Design the blade for the lower rotor of an indoor coaxial helicopter. The rotor has two blades and turns clockwise seen from above, at about 2,400 rpm in hover and 3,000 at full throttle.

Each blade hangs in a level fork on one M1.6 screw, 18.5 mm from the mast axis. The fork is 8 mm wide with a 2.8 mm gap, and its back wall is 4.1 mm behind the screw. The blade must swing freely there, up to 90 degrees each way, so that it folds when it hits something and straightens by its own pull. The fork rests level in hover, so the working pitch has to be in the blade.

The tip may reach 175 mm from the mast. At full throttle a blade lifts about 1.6 N and pulls outward with 31 N. The two on a rotor must match in weight and balance, or the craft's sensors suffer. Beginners break blades. Allow for 200 a year, plus spares.

Matched weight and thin edges decide the process. Moulding serves both: every blade comes from the same cavity, and the trailing edge can be 0.6 mm. Shots still differ a little, and PA6 gains weight in damp air, so blades are paired by weight and balance, and spares are fitted in pairs too. A 1% difference in weight would leave about 0.3 N out of balance at full throttle. The tool costs more per blade than printing at this number, but spares use it too. PA6 is tough enough to bend in a knock.

The root is a disc, 8 mm across and 2.6 mm thick, with a 1.8 mm hole. That leaves 0.2 mm of play in the fork and on the screw, so it swings freely. The 31 N pull puts about 31 / (6.2 x 2.6) = 1.9 MPa across the hole.

The blade is 151.9 mm long from the screw, so its tip runs at 170.4 mm. It is widest, 26 mm, at a radius of 55 mm, and narrows to about 13 mm near the tip. Pitch falls from about 16 to 11 degrees over that length, since the outer part moves faster. The section is cambered, and thins from 1.4 to 0.8 mm to keep weight off the tip. The blade is tilted up 0.8 degrees from its root, but its outer sections are set lower, so the tip's leading and trailing edges still lie about 1 and 3 mm below the root's middle.

The part in build123d (millimetres):

```python
"""Lower blade. The origin is on the screw's axis, 18.5 mm from the mast's, and halfway up the root.
x points outward and z up. The leading edge faces -y, so the y values in BLADE_SECTIONS change sign."""

from math import radians, tan
from build123d import *

ROTOR_R = 170.4
MOULD_PLAY = 0.2  # round a moulded piece that swings
LEAD_IN = 0.3
M16 = 1.6
BOLT_R = 18.5
FORK_W = 8
ROOT_W, ROOT_T = FORK_W, 2.6
ROOT_HOLE = M16 + MOULD_PLAY
BLADE_L, BLADE_EDGE = ROTOR_R - BOLT_R, 0.6
BLADE_SECTIONS = [(5, 4, -4, 0, 0, 0, ROOT_T, ROOT_T), (36.5, 3, -22, 0, -7, 1.5, 1.4, BLADE_EDGE), (149, 0.5, -12, -2.5, -5, 0.7, 0.9, BLADE_EDGE),
                  (BLADE_L, -3, -12, -2.9, -5, 0.4, 0.8, BLADE_EDGE)]  # x, leading and trailing y, their heights, camber, thickness, edge thickness
AEROFOIL = [(0, 0, 0), (0.08, 0.36, 0.65), (0.35, 0.98, 1), (0.7, 0.75, 0.6), (1, 0, 0)]  # shares of the chord, the camber and the thickness
UPPER_CONING, LOWER_CONING = -1, 0.8  # of the blade against its root


def aerofoil_line(section, hand, side):
    """From a section's leading edge to its trailing edge: the upper face (side 1), the camber line (0) or the lower face (-1)."""
    x, front, back, front_z, back_z, camber, thick, edge = section
    rise = (x - BLADE_SECTIONS[0][0]) * tan(radians(UPPER_CONING if hand > 0 else LOWER_CONING))
    points = [(x, hand * (front + s * (back - front)), rise + front_z + s * (back_z - front_z) + c * camber + side * (edge + t * (thick - edge)) / 2) for s, c, t in AEROFOIL]
    return Edge.make_spline([Vector(p) for p in points], parameters=[s for s, _, _ in AEROFOIL])


hand = -1

wires = []
for section in BLADE_SECTIONS:
    top, bottom = (aerofoil_line(section, hand, side) for side in (1, -1))
    wires.append(Wire([top, Edge.make_line(top @ 1, bottom @ 1), bottom, Edge.make_line(bottom @ 0, top @ 0)]))
with BuildPart() as part:
    Cylinder(ROOT_W / 2, ROOT_T)
    chamfer(part.edges().filter_by(GeomType.CIRCLE), LEAD_IN)
    Box(BLADE_SECTIONS[0][0], ROOT_W, ROOT_T, align=(Align.MIN, Align.CENTER, Align.CENTER))
    Hole(ROOT_HOLE / 2)
    add(Solid.make_loft(wires, ruled=True))

result = part.part
```
